On top of a robot's plastic deck a lidar sticks up through a 68 mm hole. We need the trim that closes the hole round it. The datum is the deck's flat seat, 96 mm across, on the lidar's axis.

The lidar's neck is 49 mm in diameter where it leaves the hole. It must not be touched by anything hard, since the deck moves when people lean on it. A foam ring, 49 × 60 × 5 mm, lies on the lidar's shoulder at z +1 and should be lightly squeezed from above to keep dust out. The scanning head starts at z +31 and needs a clear view all round.

The deck, 3 mm thick here, has three 3.2 mm holes on a 78 mm circle, reached from below. Visible part, indoor use, flame rating V0, 3,000 a year.

A shallow ring does all of this: 94 mm outside, 9.5 mm high, with a 54 mm bore. That leaves 2.5 mm round the lidar's neck and stays more than 20 mm under the scanning head.

It is injection moulded in PC-ABS V0 as a hollow shell with 2 mm walls. The crown dips toward the bore. Its underside there is 4.5 mm above the seat, while the free foam reaches 6 mm, so the inner edge presses into the foam by 1.5 mm.

Three 6 mm bosses stand over the deck's holes and take 2.9 mm tapping screws from below, so the outside stays plain. A thin rib ties each boss to the outer wall. The bore widens upward by 1.5° a side and the outer wall narrows, so the ring leaves a simple two-part mould. The bosses also set the outside diameter. At 90 mm each would stand only 0.8 mm from the outer wall at its foot and run into it near the top, which would leave slivers of mould steel beside the rib that are too thin to last. At 94 mm the gap is 2.8 mm at the foot and 1.9 mm at the top, and the ring still lies within the 96 mm seat, with 1 mm to spare all round.

The part in CadQuery (millimetres):

```python
"""Collar."""

import math
import cadquery as cq

SMALL_BOSS_D = 6
SMALL_PILOT = 2.3
COLLAR_D, COLLAR_HIGH, COLLAR_BORE, COLLAR_PCD = 94, 9.5, 54, 78  # the outside leaves room for sound mould steel between boss and wall


def collar_body(wall=0):
    r, top = COLLAR_D / 2, COLLAR_HIGH - wall
    section = [(0, -wall), (r - wall, -wall), (r - 1 - wall, top), (r - 9 + wall / 4, top), (COLLAR_BORE / 2, top - 3), (0, top - 3)]
    return (
        cq.Workplane("XZ")
        .polyline(section)
        .close()
        .revolve(360, (0, 0, 0), (0, 1, 0))
        .faces(">Z")
        .edges(cq.selectors.RadiusNthSelector(-1))
        .fillet(2.5 - wall)
        .faces(">Z")
        .edges(cq.selectors.RadiusNthSelector(0))
        .fillet(3)
    )


def posts(d, high, draft):
    """Round posts or holes of diameter d at z = 0 that narrow upward."""
    return (
        cq.Workplane("XY")
        .polarArray(COLLAR_PCD / 2, 270, 360, 3)
        .circle(d / 2)
        .extrude(high, taper=draft)
    )


collar = collar_body().cut(collar_body(2))
collar = collar.union(posts(SMALL_BOSS_D, COLLAR_HIGH - 1, -1))

rib_start, rib_end = COLLAR_PCD / 2, COLLAR_D / 2 - 1.6
rib_long, rib_wide, rib_high = rib_end - rib_start, 1.4, COLLAR_HIGH - 2.5
spread = 2 * rib_high * math.tan(math.radians(0.5))
rib = (
    cq.Workplane("XY", origin=((rib_start + rib_end) / 2, 0, 1))
    .rect(rib_long, rib_wide)
    .workplane(offset=rib_high)
    .rect(rib_long + spread, rib_wide + spread)
    .loft(ruled=True)
)
for angle in (270, 30, 150):
    collar = collar.union(rib.rotate((0, 0, 0), (0, 0, 1), angle))

collar = collar.cut(posts(SMALL_PILOT, COLLAR_HIGH - 1.8, 0.5))

bore = cq.Workplane("XY").circle(COLLAR_BORE / 2).extrude(COLLAR_HIGH, taper=-1.5)
result = collar.cut(bore)
```
